Four keys set temperature and time on a heat press, pressed by warm, sometimes linty fingers. The part sits between the circuit board and a sloped housing face.

Dimensions, from the board's front surface and the lower key's centre:
- The housing's inner face is 5.5 mm above the board and its outer face 8 mm.
- Four oblong openings, 20.6 x 13.1 mm, follow each other upwards at 19.5 mm pitch.
- Behind each lies a push switch, whose button reaches 5.5 mm above the board and is under 8 mm across.
- Sideways there is room from 28 mm left to 19 mm right. Screw bosses limit it to 12 mm below the lower key and 69 mm above it.

Each key must return by itself, and none may fall out through its opening. Lint should be kept from the switches. We build 20,000 presses a year, with one set of keys in each.

I make all four keys as one silicone moulding. The rubber itself is the return spring, and one piece is quicker to place than four.

A hollow block, 28 x 77.5 mm and 5.5 mm high, fills the gap between board and housing. It is wider than the openings, so the keys cannot come out, and its rim rests on the board all round the switches and keeps lint away. Its top is a web only 1 mm thick, which lets one key go down without dragging its neighbours.

The keys are 20 x 12.5 mm, leaving 0.3 mm all round in the openings. They rise 2 mm above the housing, with rounded edges, so a finger finds them. Under each a round pocket, 8 mm across at its top, seats the switch's button 5.5 mm above the board. The outer sides taper by 2° for the mould.

CAD program (CadQuery, mm):

```python
"""Keypad. Four keys on a web that lies between the board and the housing.

z = 0 is the board's front surface. The lower key's centre is at x = 33, y = 24.5, and y runs up the row of keys.
"""

import cadquery as cq

BOX_WALL = 2.5
KEYS, KEY_W, KEY_H = [(33, 24.5 + k * 19.5) for k in range(4)], 20, 12.5
BOARD_DEPTH = 8
KEY_SEAT = 5.5


def keypad_block(inset):
    outline = (
        cq.Sketch()
        .rect(KEY_W + 8 - 3 * inset, KEYS[-1][1] - KEYS[0][1] + 19 - 3 * inset)
        .vertices()
        .fillet(3 - 1.5 * inset)
    )
    return (
        cq.Workplane("XY", origin=(KEYS[0][0], (KEYS[0][1] + KEYS[-1][1]) / 2, 0))
        .placeSketch(outline)
        .extrude(BOARD_DEPTH - BOX_WALL - inset, taper=2)
    )


def keypad_room():  # the hollow over the board, with a seat for a switch's button under each key
    seat = cq.Solid.makeCone(4.3, 4, KEY_SEAT)
    seats = cq.Workplane("XY").pushPoints(KEYS).eachpoint(lambda loc: seat.moved(loc))
    return keypad_block(1).union(seats)


keypad = (
    keypad_block(0)
    .faces(">Z")
    .workplane(origin=(0, 0, 0))
    .pushPoints(KEYS)
    .slot2D(KEY_W, KEY_H)
    .extrude(BOX_WALL + 2, taper=2)
    .faces(">Z")
    .edges()
    .fillet(1.2)
    .cut(keypad_room())
)

result = keypad
```
